- It stops a clamped pivot pin from turning with the gripper arm, and presses on the pin's disc springs.
- Datum: pin axis; heights from the top of the compressed springs.
- Pin: 11.96 mm journal ending in a shoulder at 1.3; above that an M10 x 1 thread with a flat 4 mm from the axis.
- Nut on top, 16 across flats, 10 Nm.
- Springs below: 25 x 12.2 mm, touching at their inner edge with 1,110 N. Free, the stack is 1.8 higher, and the journal must still guide its top spring.
- Fixed 3 mm dowel, 17 mm from the axis on the side at right angles to the flat, reaching up to 2.6. The part slides up along it by some tenths as the joint wears.
- The arm's friction turns the pin with up to 2.8 Nm; play should stay near a tenth of a degree.
- 8,000 a year.

A flat part with a shaped hole, 8,000 a year, is a stamping. I blank it from 3 mm stainless 304: a 20 mm disc with a 9 mm wide tongue out to the dowel.

At 17 mm, 2.8 Nm put 165 N on the dowel, and almost 3 mm of metal surround its hole. A punched hole would be too loose. It is reamed to 3.03 mm, and 0.03 mm at 17 mm is a tenth of a degree.

The centre hole is 10.2 mm with a flat 4.1 mm from the axis. With 0.1 mm of clearance, the flat alone would let the pin turn about 2 degrees either way, so it is only a backstop: the nut's clamp holds the pin. At 10 Nm the nut pulls with about 5,000 N, and less the springs' 1,110 N, some 3,900 N press the washer on the shoulder. At a friction of 0.15 and a mean radius of 5.5 mm, that holds 3.2 Nm against 2.8 Nm, and the nut's face adds to it.

If the washer were plain, the journal would have to end level with the compressed springs, and the top spring would lie unguided while free. So I mill a recess, 12.1 mm across and 1.3 deep, and the journal can reach further up. The springs' inner edge at 12.2 mm still finds metal just outside it, and 1.7 mm remain under the nut.

The model, in OpenSCAD:

```openscad
// Keyed washer. Clamped on the pin, it slides on the fixed dowel as the joint wears. The pin can turn by a tenth of a degree.

$fn = 96;

dowel_r = 17;
dowel_d = 3;
pin_d = 12;
pin_thread = 10;
pin_flat = 4;
key_t = 3;
key_d = 20;
key_play = 0.03;
key_recess_d = 12.1;
key_recess_depth = 1.3;  // the journal ends in the keyed washer, so that it guides the top spring before the stack is pressed
eps = 0.01;

module blank() {
    offset(r = -3) offset(delta = 3) {
        circle(d = key_d);
        hull()
            for (x = [-dowel_r, 0])
                translate([x, 0]) circle(d = 9);
    }
}

module pin_hole() {
    difference() {
        circle(r = pin_thread / 2 + 0.1);
        translate([-pin_d / 2, pin_flat + 0.1]) square(pin_d);
    }
}

module key_hole() {
    translate([-dowel_r, 0, -eps])
        cylinder(d = dowel_d + key_play, h = key_t + 2 * eps);
}

module washer() {
    difference() {
        linear_extrude(key_t)
            difference() {
                blank();
                pin_hole();
            }
        translate([0, 0, -eps])
            cylinder(d = key_recess_d, h = key_recess_depth + eps);
        key_hole();
    }
}

washer();
```
